With its arm folded for the road, a towed digger would lift its own coupler. Ballast inside its frame beam keeps the ball loaded.

- The beam is a box tube, open at the rear, 91 mm wide and 131 mm high inside, with 4.5 mm corner radii.
- Datum: the beam's rear end, where the coupler is. The road axle is 1,630 mm ahead of it.
- Needed: at least 85 kg m about the axle, with as little mass as possible.
- An M16 bolt crosses the beam 90 mm from the rear end, at mid-height, and has to hold the ballast.
- A clamping screw presses sideways through the wall 1,000 mm from the rear end, 10 mm below mid-height, and needs a flat face.
- The ballast rests on the beam's floor and must not rattle on rough tracks.
- 1,000 a year, at the lowest cost.

Each kilogram counts by its distance from the axle, so the ballast should fill the section and sit right at the rear. Steel bar of 80 x 125 mm does this with 11 mm to spare in width and 6 mm in height. A 5 mm bevel on one edge clears the tube's corner.

At 1,050 mm long it weighs 82 kg. Its centre is 1,104 mm behind the axle, which gives 91 kg m. A thinner, longer bar would put its centre nearer the axle and need more mass for the same effect. The length also carries it 50 mm past the clamping screw, which so meets a flat face.

At 1,200 mm the bar would weigh 94 kg and give 97 kg m: 12 kg more, which the need doesn't call for. At 940 mm it would still give 85 kg m, but end 60 mm short of the screw.

Ballast needs no strength, so it is S235, sawn to length, drilled once and bevelled along one edge. Rolled bar comes with sharper edges than the tube's corners allow, but milling all four long ones round would not be the lowest cost. The screw presses the bar against the opposite wall, so only the lower edge on that side lies in a corner of the tube. That edge has a plain 5 mm bevel, and the other three are left as rolled. The hole is 19 mm, which leaves the M16 bolt 3 mm of play for lining up a heavy bar. It sits 3 mm above the bar's centre: the bar rests on the floor, so its centre lies 3 mm below the beam's.

The model, in CadQuery:

```python
"""Counterweight."""

import cadquery as cq

SPINE = (100, 140, 4.5)
WEIGHT, WEIGHT_BEVEL, WEIGHT_HOLE = (1050, 80, 125), 5, 19  # counterweight in the spine: filled and folded to tow, the hitch carries 41 of 501 kg
WEIGHT_BOLT = 90
WEIGHT_DROP = (SPINE[1] - WEIGHT[2]) / 2 - SPINE[2]

bolt_hole = (
    cq.Workplane("XZ", origin=(WEIGHT_BOLT, 0, WEIGHT_DROP))
    .circle(WEIGHT_HOLE / 2)
    .extrude(WEIGHT[1], both=True)
)

weight = (
    cq.Workplane("YZ")
    .rect(*WEIGHT[1:])
    .extrude(WEIGHT[0])
    .faces("<Y")
    .edges("<Z")  # the one edge that lies in a corner of the spine
    .chamfer(WEIGHT_BEVEL)
    .cut(bolt_hole)
)

result = weight
```
